This is the foot and lower closure of a buoy's wind sensor; three a year, in salt spray.

Datum: the mast's axis and the top of the collar below. The collar has a 64 mm bore, a recess at its top 72 mm across and 6 mm deep, four M8 bolts evenly spaced on a 100 mm circle, the first at 22.5 degrees, and a 6 mm dowel at x 0, y 50.

A tubular housing, 65 mm outside, comes down over your part to z 20. Its bore is 58.8 mm for 12 mm, then 57.5 mm up to z 52. It has six countersunk M4 holes at z 28, at 0, 60, 120, 180, 240 and 310 degrees. Inside must stay dry.

From below come a 7/16-20 connector on the axis and an M8 × 1 test plug. A circuit-board bracket sits at z 50 on M3 screws at x ±16, y 4.

A wave pushes the sensor with 150 N, 657 mm above the datum.

Flange, seal seat and connector port share one axis, so the base is turned from 6061 aluminium in one piece. Bolt, dowel and screw holes follow. It is anodised, seal seats too, since bare aluminium would corrode under the seals in salt spray and let water in; only the threads are masked.

A 125 mm flange, 8 mm thick, sits on the collar, centred by a 71.8 mm pilot. A sloped flare leads from it into the 65 mm body, where the bending is greatest.

The spigot fits the housing in two steps, 58.7 and 57.4 mm, each with 0.1 mm of play. Its groove holds an O-ring of 2.5 mm cord in 2.0 mm of depth, a 20 % squeeze. It lies above the six M4 threads, which are blind, so no screw opens the dry room.

At the housing's edge the wave makes 150 N × 0.637 m = 96 N m, which loads the worst screw with about 700 N. The M8 × 1 test port stands beside the connector, at y 21, between two screws.

The part in build123d (millimetres):

```python
"""Sonic base."""

from math import cos, radians, sin, tan
from build123d import *

LEAD = 0.5  # lead-in chamfer of spigots and seats
SLIP, BOND = 0.2, 0.1  # play on the diameter of the pilot, and of the dowel in its hole
DRILL_POINT = 118
TAP_DRILL = {3: 2.5, 4: 3.3, 5: 4.2, 6: 5, 8: 6.8}
CLEAR = {3: 3.4, 4: 4.5, 5: 5.5, 6: 6.6, 8: 9, 10: 11, 16: 17.5}
PLATE_H = 20
MAST_BORE, MAST_BOLT_R, MAST_BOLT_TURN = 72, 50, 22.5
DOWEL_D = 6
DOWEL_AT = (0, MAST_BOLT_R)
COLLAR_D = 125
COLLAR_H = 40
PILOT_H = 3
PORT_D = 11.11
FLANGE_Z, FLANGE_T, NECK_FLARE = PLATE_H + COLLAR_H, 8, 6
BODY_D = 65
BODY_Z = 80
BODY_SEAT, BODY_STEP, BODY_STEP_L, BODY_FIT = 57.5, 58.8, 12, 0.1  # bored seats; the ring passes the screw holes in the wider step
BASE_SPIGOT, BASE_HOLLOW_D, BASE_HOLLOW = 30, 20, 35
BODY_GLAND_DEPTH = 2
BODY_GLAND_W = 3.3
BODY_GLAND_AT = 19
BODY_SCREW = 4
BODY_SCREW_AT = 8
BODY_TAP = 10.5
BODY_DRILL = 13
BODY_SCREW_TURNS = (0, 60, 120, 180, 240, 310)  # one is out of step, so that the head goes on at one heading only
TEST_AT, TEST_D, TEST_PITCH, TEST_TAP = (0, 21), 8, 1, 10
SMALL_TAP = 8.5
SMALL_DRILL = 10.5
CARRIER_SCREWS = [(side * 16, 4) for side in (1, -1)]


def polar(radius, turn):
    return radius * cos(radians(turn)), radius * sin(radians(turn))


def ring(radius, count, start=0):
    return [polar(radius, start + 360 * k / count) for k in range(count)]


def facing(point, way):
    """A place whose z axis points that way."""
    return Location(Plane(point, z_dir=way))


def outward(radius, z, turn=0):
    """A place on a cylinder, its z axis pointing outward."""
    return Rot(0, 0, turn) * Pos(radius, 0, z) * Rot(0, 90, 0)


def housing_screws(radius, z):
    return [outward(radius, z + BODY_SCREW_AT, turn) for turn in BODY_SCREW_TURNS]


MAST_BOLTS = ring(MAST_BOLT_R, 4, MAST_BOLT_TURN)


def half_section(*points):
    """The (radius, z) outline of a turned piece."""
    with BuildSketch(Plane.XZ) as section:
        with BuildLine():
            Polyline(*points, close=True)
        make_face()
    return section.sketch


def drilled(d, depth, thread=0, thread_depth=0, mouth=0):
    """A blind hole from z = 0 downward with the drill's point, its thread, or a countersunk mouth."""
    wall = [(d / 2, -depth), (0, -depth - d / 2 / tan(radians(DRILL_POINT / 2)))]
    top = thread or d
    entry = [(mouth / 2 + LEAD, LEAD), (top / 2, (top - mouth) / 2)] if mouth else [(top / 2, LEAD)]
    step = [(thread / 2, -thread_depth), (d / 2, -thread_depth)] if thread else []
    with BuildPart() as hole:
        revolve(half_section((0, LEAD), *entry, *step, *wall), Axis.Z)
    return hole.part


def tapped(size, thread_depth, depth):
    return drilled(TAP_DRILL[size], depth, size, thread_depth)


r, pilot, body, spigot = COLLAR_D / 2, (MAST_BORE - SLIP) / 2, BODY_D / 2, (BODY_SEAT - BODY_FIT) / 2
seat, step = BODY_Z - FLANGE_Z, (BODY_STEP - BODY_FIT) / 2
top, gland, root = seat + BASE_SPIGOT, seat + BODY_GLAND_AT, BODY_SEAT / 2 - BODY_GLAND_DEPTH
with BuildPart() as base:
    revolve(half_section(
        (PORT_D / 2, -PILOT_H), (pilot - LEAD, -PILOT_H), (pilot, LEAD - PILOT_H), (pilot, 0), (r - LEAD, 0), (r, LEAD),
        (r, FLANGE_T - 1), (r - 1, FLANGE_T), (body + NECK_FLARE, FLANGE_T), (body, FLANGE_T + NECK_FLARE), (body, seat),
        (step, seat), (step, seat + BODY_STEP_L - 1), (spigot, seat + BODY_STEP_L),
        (spigot, gland), (root, gland), (root, gland + BODY_GLAND_W), (spigot, gland + BODY_GLAND_W), (spigot, top - 1), (spigot - 1, top),
        (BASE_HOLLOW_D / 2, top), (BASE_HOLLOW_D / 2, top - BASE_HOLLOW), (PORT_D / 2, top - BASE_HOLLOW)), Axis.Z)
    with Locations(*MAST_BOLTS):
        Hole(CLEAR[8] / 2)
    with Locations(DOWEL_AT):
        Hole((DOWEL_D + BOND) / 2)
    with Locations(*housing_screws(step, seat)):
        add(tapped(BODY_SCREW, BODY_TAP, BODY_DRILL), mode=Mode.SUBTRACT)
    with Locations(*[(*at, top) for at in CARRIER_SCREWS]):
        add(tapped(3, SMALL_TAP, SMALL_DRILL), mode=Mode.SUBTRACT)
    with Locations(facing((*TEST_AT, -PILOT_H), (0, 0, -1))):
        add(drilled(TEST_D - TEST_PITCH, PILOT_H + top, TEST_D, TEST_TAP), mode=Mode.SUBTRACT)

result = base.part
```
